In a toy dog's hind leg, a gear must carry the drive from a small pinion to the wheel's gear. It runs loose on a fixed 2 mm steel pin. Heights are along the pin, from the inner support.

1. Supports for the pin stand at 0 and 11.1 mm.
2. The pinion has 12 teeth, 11.0 mm away, from 0.2 to 4.0 mm. The wheel's gear has 24 teeth, 14.0 mm away, from 0.2 to 4.6 mm. Both are PA6, module 0.5, 20°, with a profile shift of +0.3.
3. Above the pinion, from 4.0 to 7.0 mm, is a worm wheel 13.5 mm across on the same axis.
4. Above the wheel's gear, from 4.7 mm, is a tyre 22 mm across.
5. A clutch limits the tooth force to 7 N, in both directions, at up to 165 rpm.
6. 200,000 are needed each year.

Both centre distances give the same answer: 2 × 11.0/0.5 − 12 = 32 teeth, and 2 × 14.0/0.5 − 24 = 32. Both neighbours are shifted by +0.3, so this gear takes −0.3 to keep those distances.

The teeth are 3.3 mm wide and end at 3.5 mm, half a millimetre below the worm wheel that overlaps them. At 7 N they see about 7/(3.3 × 0.5 × 0.33) = 13 MPa, little for acetal, which also runs well on the PA6 neighbours.

A gear this thin would tilt and wander on its pin. A hub therefore runs on to 10.9 mm, with 0.2 mm of play at each support. It has to pass between worm wheel and tyre: at 4.6 mm across it clears the tyre by 14.0 − 11 − 2.3 = 0.7 mm. The bore is 2.15 mm with a lead-in, and the hub tapers by 0.6° so that it leaves the mould.

CAD program (CadQuery, mm):

```python
"""Idler gear. Z = 0 is its inner face, 0.2 mm above the inner support; forks and WHEEL_GEAR_Y count from the dog's middle."""

import math
import cadquery as cq

REAR = dict(forks=(41.3, 52.4))
FINE = 0.5
SHIFT, BACKLASH = 0.3, 0.1  # profile shift of both neighbours (this gear has its opposite), play in mm
PIN_D = 2
IDLER_TEETH = 32
WHEEL_GEAR_Y = (41.5, 45.3, 48.3)  # pinion's face, step, worm wheel's face


def toward(point, distance, angle):
    return point[0] + distance * math.cos(math.radians(angle)), point[1] + distance * math.sin(math.radians(angle))


def turned(profile):
    """A body of revolution about Z, from corners (radius, distance along)."""
    return cq.Workplane("XZ").polyline(profile).close().revolve(360, (0, 0), (0, 1))


def post(d, length, draft=0):
    """A round post of diameter d at its start; with draft it grows on the way, with negative draft it narrows."""
    grow = length * math.tan(math.radians(draft))
    return turned([(0, 0), (d / 2, 0), (d / 2 + grow, length), (0, length)])


def bore(d, depth, lead=0.3):
    """A hole with a lead-in chamfer."""
    return turned([(0, 0), (d / 2 + lead, 0), (d / 2, lead), (d / 2, depth), (0, depth)])


def gear_profile(module, teeth, shift=0):
    """Involute teeth of 20 degrees, one of them on +X."""
    pitch, angle = module * teeth / 2, math.radians(20)
    base, root, tip = pitch * math.cos(angle), pitch - module * (1.25 - shift), pitch + module * (1 + shift)
    involute = lambda a: math.tan(a) - a
    half = lambda r: math.degrees((module * (math.pi / 2 + 2 * shift * math.tan(angle)) - BACKLASH / 2) / (2 * pitch) + involute(angle) - involute(math.acos(min(base / r, 1))))
    radii = (root, (max(root, base) + tip) / 2, tip)
    profile = cq.Workplane("XY")
    for k in range(teeth):
        rise, fall = ([toward((0, 0), r, 360 * k / teeth + way * half(r)) for r in radii] for way in (-1, 1))
        profile = profile.lineTo(*rise[0]) if k else profile.moveTo(*rise[0])
        profile = profile.threePointArc(rise[1], rise[2]).lineTo(*fall[2]).threePointArc(fall[1], fall[0])
    return profile.close()


length = REAR["forks"][1] - 0.2 - WHEEL_GEAR_Y[0]
gear = (
    gear_profile(FINE, IDLER_TEETH, -SHIFT)
    .extrude(3.3)
    .union(post(4.6, length, -0.6))
    .cut(bore(PIN_D + 0.15, length))
)

result = gear
```
